Two of these links carry the thumb's push from a button at the top of a pipette's handle to a sleeve at its foot, 15 N each, and push the button back up when a spring lifts the sleeve. They alone keep the button from lifting off. Distances are from the handle's axis and heights from the link's lower end. The sleeve has a 1.56 mm bore, 7.2 mm out, and the button one 9.4 mm out that holds the top end at 79.5 mm. Each bore has a slit, so that it can spring open, and a window 2.25 mm wide and 0.8 mm high at the link's end. Between them stand three dials of 11.7 mm radius, from 28.5 to 51.5 mm, and a drum of 9.1 mm radius up to 61.3 mm. The housing's wall is 13.75 mm out. The link moves down 6.5 mm and must touch nothing on the way. 10,000 a year.

The ends lie closer to the axis than the dials' rims, so the link has to go round them. A 1.5 mm wire, cranked in one plane, does this. Its straight middle runs 12.8 mm out, which leaves 0.35 mm to the dials and 0.2 mm to a wall at 13.75 mm. The bends have a 10 mm radius and are placed so that the straight part still covers all three dials when the link is 6.5 mm down.

A barb 2.1 mm wide and 0.6 mm high is upset on each end. It snaps into the bore's window, and the link then pulls as well as pushes.

The crank puts the wire up to 4.8 mm off the line between its ends. 15 N × 4.8 mm = 72 N·mm, or about 220 MPa in bending. Hard-drawn 301 stainless stays far below yield at that, so the link springs back straight. Under the push, though, it bows outward: by about 1.2 mm if its ends can tilt in the bores, and by 0.25 mm even if they are held stiff. As drawn it therefore rubs on the wall at 13.75 mm, which it must not. So the wall must move before the link is made: the housing's designer is asked to bring its inner face out from 13.75 to 15 mm along both links, and its outside by as much, so that it stays as thick. That leaves 0.25 mm beside the full bow. The bow then lengthens the lever and brings the bending to about 265 MPa, still far below yield. Wire bending needs no machining, and one part serves both sides.

CAD program (CadQuery, mm):

```python
"""Ejector rod. Cranked round the dials, with a barb upset on each end. Z is the handle's axis, and the rod's lower end is at z = 113.5"""

import cadquery as cq

LINK_D = 1.5
LINK_BEND = 10
BARB_D = 2.1
BARB_L = 0.6
LINK = [(7.2, 113.5), (7.2, 122), (12.8, 139.5), (12.8, 174.5), (9.4, 184.5), (9.4, 193)]  # radius, z

path = cq.Wire.makePolygon([cq.Vector(r, 0, z) for r, z in LINK]).fillet(LINK_BEND)
rod = cq.Workplane("XY", origin=(LINK[0][0], 0, LINK[0][1])).circle(LINK_D / 2).sweep(path)

barbs = (
    cq.Workplane("XY")
    .pushPoints([(LINK[0][0], 0, LINK[0][1]), (LINK[-1][0], 0, LINK[-1][1] - BARB_L)])
    .cylinder(BARB_L, BARB_D / 2, centered=(True, True, False))
)

result = rod.union(barbs)
```
